A coffee press in a camping pot has a rod with M4 × 0.7 threads at both ends. One end screws into the knob, the other into the filter's support plate. Both are sheet, too thin for a thread, so each gets one of these: 60,000 a year. Heights are from the sheet's underside.

- The sheet is 0.6 mm stainless with a hexagonal hole, 6.2 mm across flats.
- It must neither turn nor pull out when the user tightens it by hand.
- In the knob, the rod's shoulder seats at −0.6 mm. Above the shoulder is a 3.5 mm neck, 1 mm long, then thread up to 6.4 mm.
- Also in the knob, its lower face lands on a bush 8.5 mm across, with 30 N.
- In the filter, the rod's thread comes down from above and ends at 0. A domed plate lies 6.8 mm up. It must stay clear in normal use, but be caught before it is crushed if someone overtightens.
- Coffee and steam all round.

One part for both places halves the tooling, so it has to satisfy both ends of the rod.

A 9 mm boss stands on the sheet and rises to 6.4 mm. In the filter that leaves 0.4 mm under the domed plate: clear when tightened normally, and a firm stop when overtightened. A hexagon, 6 mm across flats, fills the sheet's hole and takes the torque, so the rivet only has to hold the hub down. The riveted head below is 8 mm across and 0.6 mm high, which puts its face level with the rod's shoulder in the knob.

From that face a relief, 4.3 mm wide and 1.5 mm deep, clears the rod's neck so that the shoulder can seat. The remaining 5.5 mm is M4 thread.

It is stainless 304, cold headed with a hollow tail that is ductile enough to rivet, then drilled and tapped.

The part in FreeCAD (millimetres):

```python
"""Hub. The sheet's underside lies at z = 0. The threaded boss stands on it, a hexagon keys it, and the head is riveted under it."""

import math

import FreeCAD as App
import Part
from FreeCAD import Vector

THREAD = 4
CHAMFER = 0.4
RELIEF_D = 4.3
RELIEF_L = 1.5
HUB_D, HUB_AF, HUB_GRIP, HUB_HEAD_D, HUB_HEAD_H = 9, 6, 0.6, 8, 0.6  # one hub is riveted into the knob and one into the filter's support plate
CLOTH = 0.2
DOME_H = 3
HUB_GAP = 0.4  # left under the domed plate; overtightened, the plate meets the hub before it is crushed
HUB_L = 2 * DOME_H + CLOTH - HUB_GAP

boss = Part.makeCylinder(HUB_D / 2, HUB_L, Vector(0, 0, HUB_GRIP))
top_edges = [e for e in boss.Edges if e.BoundBox.ZMin > HUB_GRIP + HUB_L / 2]
boss = boss.makeChamfer(CHAMFER, top_edges)

key_r = HUB_AF / 2 / math.cos(math.pi / 6)
corners = [
    Vector(key_r * math.cos(i * math.pi / 3), key_r * math.sin(i * math.pi / 3), 0)
    for i in range(6)
]
key = Part.Face(Part.makePolygon(corners + corners[:1])).extrude(Vector(0, 0, HUB_GRIP))
head = Part.makeCylinder(HUB_HEAD_D / 2, HUB_HEAD_H, Vector(0, 0, -HUB_HEAD_H))

bottom = Vector(0, 0, -HUB_HEAD_H)
bore = Part.makeCylinder(THREAD / 2, HUB_HEAD_H + HUB_GRIP + HUB_L + 1, bottom)
relief = Part.makeCylinder(RELIEF_D / 2, RELIEF_L, bottom)

hub = boss.multiFuse([key, head]).cut(bore).cut(relief).removeSplitter()

result = hub
Part.show(result)
```
